In a robot's forearm a toothed belt drives the outermost of three concentric shafts. This part joins belt and shaft. Distances run along the shaft from the rear end of its tube, forward positive.

- Tube: ground to 34.5 from 0 to 23, with a 6 x 4 x 16 low key standing 1.7 out.
- Belt: round-tooth, 5 mm pitch, 15 wide, 550 long, middle at −44.5. Its motor stands 165 away and turns at the same speed.
- Belt rims: two rings, bore 63, 2 thick, one on each side of the belt.
- Bearing in the housing: 45 x 68 x 12, from 23 to 35.
- Bearing of the next shaft: 45 x 58 x 7, from −51 to −44, held at its outside.
- That shaft's hub, 44 across, reaches to −3 inside this part.
- A fixed sleeve, bore 61, surrounds it from −28 to 23.
- 26 N·m peak, 3,000 rpm; 1,500 a year.

Equal speeds and a 550 belt on 165 centres leave 550 − 330 = 220 mm for the wraps, so it has 44 teeth and is 68.9 across. The toothed part is 17 wide for the 15 mm belt. Seats of 63.08 at both ends take the rims as a press fit.

The rest is a long hollow hub, since the tube starts well in front of the belt. It is 56 outside and 47 inside. That leaves 2.5 to the fixed sleeve and 1.5 to the hub within. The next shaft's bearing sits in a 58 mm seat right under the teeth, with 3.2 of steel left below the grooves.

The front bore is 34.46, pressed on the tube's 34.5 over 23 mm, with a keyway. The bores on both sides are wider than the keyway's reach, so a broach passes straight through. A 45 mm journal with a shoulder carries the housing bearing.

It is turned from C45, grooved on the mill, broached and blackened.

The model, in CadQuery:

```python
"""A4 pulley. z runs forward from its own rear face; the tube's rear end lies at z = 55."""

import math
import cadquery as cq

PRESS, RING_FIT = 0.04, 0.012  # interference of a hub, and of a bearing's one tight ring
SLIDE_FIT = 0.02
X = cq.Vector(1, 0, 0)


def toward(angle):
    """The unit vector at this angle from X toward Y."""
    return cq.Vector(math.cos(math.radians(angle)), math.sin(math.radians(angle)), 0)


SHAFT_BEARING = (45, 68, 12)
OUTER_TUBE = (35, 4)
TUBE_KEY = (6, 4, 16, 2.3)
SEAT_STEP = 0.5  # a long shaft is ground so much thinner under its pressed hub, whose fit alone carries over 100 N m

PULLEY_TEETH = 44
BELT_PITCH = 5
PULLEY_R = PULLEY_TEETH * BELT_PITCH / (2 * math.pi)
PULLEY_OD, PULLEY_Z, RIM_D, RIM_SEAT = 2 * PULLEY_R - 1.14, (2, 19, 21), 74, 63
BELT_GROOVE = (2.2, 1.6, 6, 0.48)  # ISO 13050 H5M: depth, root radius, flank angle, tip radius

HUB_BEARING = (45, 58, 7)
A4_SEAT = OUTER_TUBE[0] - SEAT_STEP


def belt_groove():
    """The +y half of the groove that lies on +x: the root's centre, the two ends of the flank, and the tip's end on the rim."""
    depth, root, flare, tip = BELT_GROOVE
    middle, along, across = X * (PULLEY_OD / 2 - depth + root), toward(flare), toward(flare + 90)
    start = middle + across * (root + tip)
    corner = start + along * (math.sqrt((PULLEY_OD / 2 - tip) ** 2 - start.dot(across) ** 2) - start.dot(along))
    return middle, middle + across * root, corner - across * tip, corner.normalized() * (PULLEY_OD / 2)


# the half section, with a lead-in at its square outside corners
edge = 0.4
rim_seat = RIM_SEAT / 2 + PRESS
tooth = PULLEY_OD / 2
shaft_seat = (SHAFT_BEARING[0] + RING_FIT) / 2
hub_seat = (HUB_BEARING[1] + SLIDE_FIT) / 2
bore = (A4_SEAT - PRESS) / 2
rear, front, back = PULLEY_Z

profile = [
    # outside, from the rear face forward
    (rim_seat - edge, 0), (rim_seat, edge),
    (rim_seat, rear),
    (tooth - edge, rear), (tooth, rear + edge),
    (tooth, front - edge), (tooth - edge, front),
    (rim_seat, front),
    (rim_seat, back - edge), (rim_seat - edge, back),
    (28, back),
    (28, 74 - edge), (28 - edge, 74),
    (25, 74),
    (25, 78 - edge), (25 - edge, 78),
    (shaft_seat, 78),
    (shaft_seat, 90 - edge), (shaft_seat - edge, 90),
    # bore, from the front face back
    (19.75 + edge, 90), (19.75, 90 - edge),
    (19.75, 78),
    (bore + edge, 78), (bore, 78 - edge),
    (bore, 54 + edge), (bore + edge, 54),
    (23.5, 54),
    (23.5, 13 + edge), (23.5 + edge, 13),
    (27, 13),
    (27, 11 + edge), (27 + edge, 11),
    (hub_seat, 11),
    (hub_seat, edge), (hub_seat + edge, 0),
]
blank = cq.Workplane("XZ").polyline(profile).close().revolve(360, (0, 0, 0), (0, 1, 0))

key_reach = A4_SEAT / 2 - TUBE_KEY[3] + TUBE_KEY[1] + 0.3
keyway = cq.Workplane("XY", origin=(0, 0, 54)).box(key_reach, TUBE_KEY[0], 78 - 54, centered=(False, True, False))

middle, low, high, rim = belt_groove()
tip_end = rim * 1.001
tip_middle = cq.Edge.makeTangentArc(high, high - low, tip_end).positionAt(0.5)
groove = (
    cq.Workplane("XY", origin=(0, 0, rear))
    .moveTo(low.x, low.y)
    .lineTo(high.x, high.y)
    .threePointArc((tip_middle.x, tip_middle.y), (tip_end.x, tip_end.y))
    .lineTo(RIM_D / 2, 0)
    .lineTo(tip_end.x, -tip_end.y)
    .threePointArc((tip_middle.x, -tip_middle.y), (high.x, -high.y))
    .lineTo(low.x, -low.y)
    .threePointArc((middle.x - BELT_GROOVE[1], 0), (low.x, low.y))
    .close()
    .extrude(front - rear)
    .val()
)
grooves = cq.Workplane("XY").polarArray(0, 0, 360, PULLEY_TEETH).eachpoint(lambda place: groove.moved(place))

result = blank.cut(keyway).cut(grooves)
```
